At the front of a drill chuck, the turning sleeve needs something to run on and something to stop it sliding off. The body's nose also needs support: three jaw bores thin its wall to 1.4 mm, and the jaws push outwards when they grip.

Measure from the chuck's rear face. The nose is ground to 16 mm from station 45 to 51.5, with a 10.5 mm hole for the bit. The sleeve's plastic liner has an 18.2 mm bore from 45.15, and its keys end at 49.1. The sleeve's steel front is at 49, with notches reaching 22 mm across that should not show or collect dust.

The part goes on from the front, after the sleeve, and is never removed. With the jaws drawn back, it is the first thing to hit a wall or the floor. Total chuck length may be 58 mm. Make 100,000 a year.

One flanged bush answers all of it. It is turned from C45 tube, since the shape is round and the middle would be waste. Hardening to 45 HRC lets it take knocks and the liner's rubbing, and blackening slows rust.

The bore is ground to 15.96 mm, 0.04 mm under the nose. Pressed on, the bush stays without a screw and hoops the thin nose against the jaws. A small chamfer leads it on.

Outside, an 18 mm journal carries the liner with 0.2 mm of play, on a wall of 1 mm. The flange starts at 49.25, so the liner's keys have 0.15 mm to run in. It is 22.6 mm across, just enough to cover the notches, and 2.55 mm thick. A 1.9 mm chamfer on its front edge leaves no sharp rim. The end stands 0.3 mm ahead of the body and takes the knocks.

The part in CadQuery (millimetres):

```python
"""Nose cap. Its z runs forward from its own rear face, which sits at station 45."""

import cadquery as cq

END_PLAY = 0.15
EDGE = 0.3  # chamfers
SLEEVE_END_Z = 49
SLEEVE_T = 1
NOSE_D, CAP_Z, NOSE_Z = 16, 45, 51.5  # ground for the nose cap
KEY_H = 1.1
JOURNAL_D, CAP_D, CAP_CHAMFER, CAP_FIT = 18, 22.6, 1.9, 0.04
CAP_FLANGE_Z, CAP_END_Z = SLEEVE_END_Z - SLEEVE_T + KEY_H + END_PLAY, NOSE_Z + EDGE

bore, flange, end = (NOSE_D - CAP_FIT) / 2, CAP_FLANGE_Z - CAP_Z, CAP_END_Z - CAP_Z
cap = (
    cq.Workplane("XZ")
    .polyline([(bore, 0), (JOURNAL_D / 2, 0), (JOURNAL_D / 2, flange), (CAP_D / 2, flange), (CAP_D / 2, end), (bore, end)])
    .close()
    .revolve(360, (0, 0, 0), (0, 1, 0))
    .faces(">Z").edges(cq.selectors.RadiusNthSelector(-1)).chamfer(CAP_CHAMFER)
    .faces("<Z").edges().chamfer(EDGE)
)

result = cap
```
